Balls of 127 mm roll off a flat floor on to this ramp, which turns them upward inside a robot's tunnel. Measured as y to the rear and z above the floor, a 48 mm drive roller turns at 47.5/145 and must keep its grip until soft star wheels of 78 mm, on a shaft at 134.4/168.3, have the ball. A 48 mm wheel on that same shaft must not touch a ball that waits. The tunnel's walls are 130 mm apart, with M4 screws through each at 150/10 and 232.3/43. The next ramp takes over on a line 45 degrees below horizontal, rearward from the shaft. From y 229 on, a battery needs the space up to z 35. Queued balls push with up to 20 N; one ramp a year.

Two arcs follow from the two shafts. The toe curves about the drive roller at radius 145, the roller's own height above the floor. The gap stays 121 mm, so the ball remains squeezed by 6 mm as it climbs. The rest curves about the star wheels' shaft at 24 + 127 + 1 = 152 mm, which leaves a waiting ball 1 mm clear of the hard-driven wheel.

The arcs meet in a crest about 17 mm above the floor, rounded to 10 mm so that the ball rolls over it. The toe starts as a lip only 1 mm high.

The shell is 4 mm thick. Two 11 mm bosses run across the full 130 mm and take heat-set M4 inserts at both ends, so the ramp also ties the walls together. The rear boss ends at z 37.5, above the battery.

The section is the same all the way across, so it prints in PETG standing on its side, with smooth arcs and no supports.

The part in build123d (millimetres):

```python
"""Lower ramp. x runs to the rear and y up from the ground, with the top of the floor at y = 10; z runs across the tunnel, from its middle."""

import math
from build123d import *

LEFT, RIGHT = -1, 1
SIDES = (LEFT, RIGHT)


def polar(radius, angle, centre=(0, 0)):
    return centre[0] + radius * math.cos(math.radians(angle)), centre[1] + radius * math.sin(math.radians(angle))


def heading(a, b):
    return math.degrees(math.atan2(b[1] - a[1], b[0] - a[0]))


BALL = 127  # the game's ball
FEED_PLAY = 1
M4_INSERT = (5, 8)
SHEET = 2
KEEL = 8  # underside of the floor: the pivot roller squeezes a ball on it by 6
FLOOR = KEEL + SHEET
TUNNEL = 65  # inside face of the tunnel plates
PIVOT = (47.5, 155)
FEED = polar(90, 15, PIVOT)
ROLLER_D = 48
RAMP_R = ROLLER_D / 2 + BALL + FEED_PLAY
RAMP_T, RAMP_LIP, RAMP_JOINT = 4, 1, -45
RAMP_TOE_R, RAMP_CREST_R = PIVOT[1] - FLOOR, 10  # the toe curves about the pivot roller, which grips the ball until the star wheels have it
RAMP_BOSS = 11
LOWER_RAMP_SCREWS = [(150, 20), polar(RAMP_R + 7, -52, FEED)]


def insert_holes(points, half_width, insert=M4_INSERT):
    """Holes for heat-set inserts in both side faces."""
    for side in SIDES:
        with Locations(*[(x, y, side * half_width) for x, y in points]):
            Cylinder(insert[0] / 2, 2 * (insert[1] + 1.5), mode=Mode.SUBTRACT)


span, feet, ends = math.dist(PIVOT, FEED), [], []
with BuildPart() as ramp:
    with BuildSketch():
        with BuildLine():
            for t, lip in ((0, RAMP_LIP), (RAMP_T, 0)):  # face and back: two arcs that meet in a crest
                toe, r = RAMP_TOE_R + t, RAMP_R + t
                crest = polar(r, heading(FEED, PIVOT) + math.degrees(math.acos((r ** 2 + span ** 2 - toe ** 2) / (2 * r * span))), FEED)
                feet.append((PIVOT[0] + math.sqrt(toe ** 2 - (RAMP_TOE_R - lip) ** 2), FLOOR + lip))
                ends.append(polar(r, RAMP_JOINT - 0.1, FEED))
                RadiusArc(feet[-1], crest, -toe)
                RadiusArc(crest, ends[-1], -r)
            Polyline(feet[0], (feet[0][0], FLOOR), feet[1])
            Line(*ends)
        make_face()
        fillet(vertices().sort_by_distance(crest)[:2], RAMP_CREST_R)
        fillet(vertices().sort_by(Axis.X)[-2:], 1.5)
        with Locations(*LOWER_RAMP_SCREWS):
            Circle(RAMP_BOSS / 2)
    extrude(amount=TUNNEL, both=True)
    insert_holes(LOWER_RAMP_SCREWS, TUNNEL)

result = ramp.part
```
